A slide-in drone battery is held by two opposed thumb buttons with one coil spring between them. Measured sideways from the battery's middle, a button works in a pocket from a stop at 1.5 mm to the case's side, 35 mm inside and 36.2 outside. The pocket is 27.1 mm long and 10.2 high.

Counting back from the pocket's front wall, the side has openings from 0 to 9.6 mm and from 13 to 24.6. The battery goes in front first through a doorway whose edge is 36.8 mm out; the wall's inner face, which must catch, lies at 9.3 mm. The spring is 7.2 mm across and 40 long when fitted, centred at 14.3 mm. It pushes with about 9 N, and the battery leans on the catches with 20 N. Two per aircraft, 200 a year, used with gloves on.

Thumb pad and catch are one piece, so pressing the pad withdraws the catch directly. It is printed flat in ASA, and since it is the same above and below, one shape turned over serves both sides.

The catch stands 3.8 mm out of the case and overlaps the doorway by 3.2 mm. Its front is a ramp, 3.8 mm over 7.5, so the battery clicks in without touching the buttons. Its back is square and lies against the wall.

The body starts 6 mm from the middle, which gives 4.5 mm of travel to the stop. Pressed home, the catch is 1.3 mm clear of the doorway. The pad stands out 7 mm, so 2.5 mm is still proud for a gloved thumb. The spring sits 14 mm deep in a 7.8 mm bore, which keeps it from bowing out. Body and pocket leave 0.2 mm in height, and two openings through the body save material.

The model, in CadQuery:

```python
"""Latch button. Thumb pad and detent in one; turned over, it serves the other side.
x = 0 is the battery's middle, y = 99.7 the pocket's front wall, with y growing toward the rear, and z = 0 the button's mid-height."""

import cadquery as cq

BAY_L = 220
BAY_WALL = 1
PACK_W = 72.4
PACK_WALL = 1.2
LATCH_Y = (100, 126.5)
LATCH_H = 10
LATCH_GAP = 6
DETENT_END, DETENT_OUT, THUMB_Y, THUMB_OUT = BAY_L / 2 - BAY_WALL, 3.8, (113, 124), 7
SPRING_D = 7.2
SPRING_FITTED = 40
SPRING_Y = 114


def span(x, y, radius=0):
    """A block of the button's height between two x and two y, with round upright edges."""
    block = (
        cq.Workplane("XY")
        .center((x[0] + x[1]) / 2, (y[0] + y[1]) / 2)
        .rect(x[1] - x[0], y[1] - y[0])
        .extrude(LATCH_H / 2, both=True)
    )
    return block.edges("|Z").fillet(radius) if radius else block


inner, half = PACK_W / 2 - PACK_WALL, PACK_W / 2
detent = (
    cq.Workplane("XY")
    .polyline([(inner, LATCH_Y[0]), (half, LATCH_Y[0]), (half + DETENT_OUT, DETENT_END - 1.5), (half + DETENT_OUT, DETENT_END), (inner, DETENT_END)])
    .close()
    .extrude(LATCH_H / 2, both=True)
)
spring = (
    cq.Workplane("YZ", origin=(0, SPRING_Y, 0))
    .circle(SPRING_D / 2 + 0.3)
    .extrude(SPRING_FITTED / 2, both=True)
)
button = (
    span((LATCH_GAP, inner), LATCH_Y)
    .union(detent)
    .union(span((inner - 3, half + THUMB_OUT), THUMB_Y, 2))
    .cut(span((23, 32), (LATCH_Y[0] + 3, LATCH_Y[1] - 3), 2))
    .cut(span((LATCH_GAP + 3, 21), (LATCH_Y[0] + 3, SPRING_Y - 6), 2))
    .cut(spring)
)

result = button
```
